An empty snack can stands upside down on a panel and serves as a drum. It needs a foot inside its open lower end, so that it can be fixed and taken off from below. All positions are from the can's axis.

- Can: 73.4 mm inside; a steel rim for the lowest 3 mm, wound paper above.
- Two 3 mm wood screws, 12 long, come up 20 mm to the left and right of the axis, through 6 mm of panel.
- A pickup lead runs down the axis; its plug passes a 9 mm hole.
- Sticks press on the can's top with 3 N, 14.5 mm ahead of the axis.
- The screws' points must not come through.
- Dry rooms; 10 a year.

A disc glued into the can gives the screws something to hold, which a thin paper wall can't. I rout it from 9 mm MDF, 73 mm across, so 0.2 mm is left all round for glue.

The thickness does two jobs. The lowest 3 mm sit inside the steel rim, and the other 6 mm bond to paper: π × 73 × 6 is about 1,380 mm², ample for a 3 N stick load. The screws enter by 12 − 6 = 6 mm, which leaves 3 mm above their points.

Their pilot holes are 2.1 mm, 20 mm either side of the middle. A 14 mm hole on the axis passes the lead with its plug already fitted, so the can comes off without any soldering.

CAD program (CadQuery, mm):

```python
"""Can plug."""

import cadquery as cq

PILOT = 2.1
GROMMET_D = 12
GROMMET_ROOM = GROMMET_D + 2
PLUG_D, PLUG_T, PLUG_SCREW_X = 73, 9, 20

result = (
    cq.Workplane("XY")
    .circle(PLUG_D / 2)
    .circle(GROMMET_ROOM / 2)
    .pushPoints([(s * PLUG_SCREW_X, 0) for s in (-1, 1)])
    .circle(PILOT / 2)
    .extrude(PLUG_T)
)
```
